A drive pinion hangs under a gantry's foot and runs along a floor rack within reach of hands. It needs a guard that keeps fingers and spatter off it.

Sizes are from the pinion's axis and the underside of the plate above.

- Pinion: 54 mm over its teeth, reaching 41 mm down.
- Rack: its tooth tips are 23 mm to one side, over the pinion's full tooth width.
- Bed: its side is 32 mm away on the rack's side, below the rack.
- Plate above: two M5 threads, 44 mm either side of the axis, along the rack.
- The guard must come off without moving the pinion or the rack.
- It carries no load but a knock.
- 120 a year are needed, indoors.

At 120 a year a mould isn't worth making, and a thin cup with ears and an open side would take several operations in sheet. Printed nylon, PA12, gives it in one piece.

The cup is 66 mm outside with a 3.5 mm wall, so its 59 mm bore clears the teeth by 2.5 mm. It is 48 mm deep; the floor lies 3.5 mm below the pinion and closes it from underneath.

Down to 31 mm, 2 mm below the rack, the rack's side is cut off flat 21 mm from the axis, 2 mm clear of the tooth tips. Because no part of the guard lies over the rack, it drops straight down once its two screws are out. The ears are 4 mm thick and lie along the rack, where the threads are.

A cut at 21 mm over the full depth wouldn't keep fingers off the pinion: below the rack it leaves an 11 mm gap to the bed's side, and a finger that comes up through it meets the teeth 19 mm above the guard's underside, where they run into the rack. So from 31 mm down the cup reaches to 28 mm from the axis, which leaves 4 mm to the bed, too little for a finger. A 3.5 mm wall closes its flat side there; only the pinion's 42 mm hub reaches down that far, and the wall clears it by 3.5 mm.

The model, in CadQuery:

```python
"""Pinion guard. Hangs under the drive plate, Z = 0. It is open toward the rack, and so comes off downward."""

import cadquery as cq

CLEAR = {3: 3.4, 4: 4.5, 5: 5.5, 6: 6.6, 8: 9, 10: 11, 12: 13.5, 16: 17.5}

BLOCK_H = 45
RACK_H = 24
PINION_D = 50
DRIVE_PLATE_T = 16
GUARD_D, GUARD_WALL, GUARD_EAR, GUARD_SCREWS = 66, 3.5, 4, [(0, -44), (0, 44)]  # round the pinion

PINION_TOP, PINION_HUB_L = RACK_H - BLOCK_H, 12
PINION_Z = PINION_TOP - RACK_H - PINION_HUB_L

depth, rack_tips = -PINION_Z - DRIVE_PLATE_T + 2 * GUARD_WALL, 2 - PINION_D / 2
below_rack, reach = BLOCK_H - DRIVE_PLATE_T + 2, 28  # under the rack the cup reaches to 4 from the bed, so that no finger comes up between them

ears = cq.Workplane("XY").slot2D(2 * GUARD_SCREWS[1][1] + 20, 20, 90).extrude(-GUARD_EAR)
cavity = cq.Workplane("XY").circle(GUARD_D / 2 - GUARD_WALL).extrude(-(depth - GUARD_WALL))
rack_side = (
    cq.Workplane("XY")
    .box(GUARD_D, GUARD_D, below_rack, centered=(False, True, False))
    .translate((rack_tips + 2 - GUARD_D, 0, -below_rack))
)
flat_side = (
    cq.Workplane("XY")
    .box(GUARD_D, GUARD_D, depth, centered=(False, True, False))
    .translate((-reach - GUARD_D, 0, -depth))
)
# closes the flat side; its ends lie within the round wall
flat_wall = (
    cq.Workplane("XY")
    .box(GUARD_WALL, 34, depth - below_rack, centered=(False, True, False))
    .translate((-reach, 0, -depth))
)
screw_holes = cq.Workplane("XY").pushPoints(GUARD_SCREWS).circle(CLEAR[5] / 2).extrude(-GUARD_EAR)

result = (
    cq.Workplane("XY")
    .circle(GUARD_D / 2)
    .extrude(-depth)
    .union(ears)
    .cut(cavity)
    .cut(rack_side)
    .cut(flat_side)
    .union(flat_wall)
    .cut(screw_holes)
)
```
